The moving handle of a hand rivet gun needs a grip for the palm and thumb. Positions are from the lever's pivot, x back along the handle and y up.
- Handle: a steel channel open downward, 17 mm wide, ending at x = 205. Its back is bowed: y = 15 at x = 113, 18.5 at x = 152 and 11.7 at the end. Each of its two lower edges has three saw teeth, up to 0.8 mm high, which let a sleeve slide on from behind and catch it when it is pulled back.
- The palm presses with up to 500 N around x = 175. Greasy hands must not slide forward.
- A wire loop, 13.2 mm wide inside and made of 1.8 mm wire, holds the handles shut. Its crossbar lies across the grip with its centre at x = 214.3, y = 16, pulls down with about 5 N, and must not slip off backward.
- Keep above y = -5 at the rear, where the other grip comes close.
- It must stay on without loose parts; 100,000 a year.

The handle is bowed, so a rigid sleeve could be neither drawn off its mould core nor pushed on. Soft TPE can do both: it strips from a curved core, then goes on warm and bends to follow the lever. The pocket is 0.3 mm tight on every wall, so the stretch presses it onto the handle's saw teeth, which bite into it and keep it on. The grip is 20.4 mm wide, which leaves walls of about 2 mm beside the steel.

A thumb stop rises from the back near x = 144, to y = 29.5. That is over 9 mm above the palm's surface, enough to hold a slippery hand.

Behind the steel the grip runs on as a tail to x = 220. It narrows quickly from x = 208, so the wire loop drops over it. Its back dips to y = 13.8 and then climbs to 17 at the end. The crossbar lies at the foot of this rise, which stops it from slipping off. The tail is cored out in front, so it isn't one thick lump of plastic.

The model, in CadQuery:

```python
"""Upper grip."""

from math import radians, sin, tan
import cadquery as cq

LEVER_HALF, LEVER_BEND, LEVER_BACK = 9.6, 5.7, 15
LEVER_END = 205  # inside the grip
LEVER_PLAN = [(-26, LEVER_HALF, 0), (40, LEVER_HALF, 200), (104, 8.5, 200), (LEVER_END + 4, 8.5, 0)]
LEVER_RIDGE = [(-26, LEVER_BACK, 0), (113, LEVER_BACK, 60), (158, 21.3, 200), (LEVER_END + 4, 10.9, 0)]
LEVER_SIDE = [(LEVER_END, 26), (LEVER_END, 0.5), (152, 7.4, 200), (117, 2.3, 100)]
DRAFT = 1.5
SQUEEZE = 0.3  # how far each wall is stretched over its handle
UPPER_HALF = 10.2
UPPER_ROWS = [(110, -0.2, 16.6), (120, 1, 18), (130, 2.4, 19.2), (140, 3.6, 19.9), (150, 4.2, 20.1), (160, 3.9, 19.8), (170, 2.9, 19), (180, 1.6, 17.8),
              (190, 0.3, 16.4), (200, -1.1, 14.9)]  # x, underside, back
TAIL_ROWS = [(204, -1.6, 14.3, 10.2), (208, -1.9, 13.8, 9.8), (212, -1.3, 13.9, 7.6), (216, 1.5, 15.4, 5.2), (220, 6, 17, 3.5)]  # and half width, which narrows to take the latch
TAIL_CORE = [(LEVER_END - 1, 1, 11, 7.8), (215, 4, 11, 3)]
UPPER_MOUTH = [(121.5, -5), (112, 24)]
THUMB = [(17, 132, 165, 7, 6.4), (19.5, 136, 156, 6.4, 5.7), (22, 137.6, 151.5, 5.7, 5), (24.5, 138.8, 149.3, 5, 4.3), (27, 140, 147.7, 4, 3.4), (29.5, 141.6, 146, 2.5, 1.9)]


def outline(corners, plane="XY", offset=0):
    """A polygon of (u, v) or (u, v, radius) corners."""
    points = [cq.Vector(*c[:2]) for c in corners]
    bends = []  # start, middle and end of each corner's arc
    for i, (corner, p) in enumerate(zip(corners, points)):
        r = corner[2] if len(corner) > 2 else 0
        if r == 0:
            bends.append((p, None, p))
            continue
        back = (points[i - 1] - p).normalized()
        ahead = (points[(i + 1) % len(points)] - p).normalized()
        half_angle = back.getAngle(ahead) / 2
        reach = r / tan(half_angle)
        middle = p + (back + ahead).normalized() * (r / sin(half_angle) - r)
        bends.append((p + back * reach, middle, p + ahead * reach))

    first = bends[0][2]
    path = cq.Workplane(plane).workplane(offset=offset).moveTo(first.x, first.y)
    for start, middle, end in bends[1:] + bends[:1]:
        path = path.lineTo(start.x, start.y)
        if middle is not None:
            path = path.threePointArc((middle.x, middle.y), (end.x, end.y))
    return path.close()


def plan(rows, inset=0):
    """A channel seen along y, from its half widths."""
    near = [(x, half - inset, r) for x, half, r in rows]
    return outline(near + [(x, -half, r) for x, half, r in near[::-1]], "XZ")


def section(plane, offset, u0, u1, half, r0, r1):
    """A rounded section of a grip, with draft to both sides of the parting."""
    lean = half * tan(radians(DRAFT))
    corners = [(u0, 0, 8), (u0 + lean, -half, r0), (u1 - lean, -half, r1), (u1, 0, 8), (u1 - lean, half, r1), (u0 + lean, half, r0)]
    return outline(corners, plane, offset).val()


def sleeve(rows):
    wires = [section("YZ", x, y0, y1, half, min(2, 0.4 * half), 0.7 * half) for x, y0, y1, half in rows]
    return cq.Workplane(obj=cq.Solid.makeLoft(wires))


def bump(rows):
    wires = [section("XZ", -y, x0, x1, half, r, r) for y, x0, x1, half, r in rows]
    return cq.Workplane(obj=cq.Solid.makeLoft(wires)).faces(">Y").edges().fillet(1.4)


def lever_form(inset=0):
    """The solid that the lever's outside fills, with its back and sides moved in by the inset."""
    ridge = [(x, y - inset, r) for x, y, r in LEVER_RIDGE]
    back = outline(ridge + [(ridge[-1][0], -35), (ridge[0][0], -35)]).extrude(20, both=True)
    return (
        plan(LEVER_PLAN, inset)
        .extrude(35, both=True)
        .intersect(back)
        .edges()
        .filter(lambda e: e.Center().y > 0 and abs(e.Center().z) > 1)
        .fillet(LEVER_BEND - inset)
    )


def upper_grip_form():
    shaft = [(*row, UPPER_HALF) for row in UPPER_ROWS]
    mouth = outline([*UPPER_MOUTH, (100, 24), (100, -5)]).extrude(20, both=True)
    return (
        sleeve(shaft)
        .union(sleeve([shaft[-1], *TAIL_ROWS]))
        .faces(">X")
        .edges()
        .fillet(1.2)
        .union(bump(THUMB))
        .cut(mouth)
    )


def upper_grip_core():
    side = outline([(100, 26), *LEVER_SIDE, (100, 1.1)]).extrude(20, both=True).translate((0, SQUEEZE, 0))
    return lever_form(SQUEEZE).intersect(side).union(sleeve(TAIL_CORE))


result = upper_grip_form().cut(upper_grip_core())
```
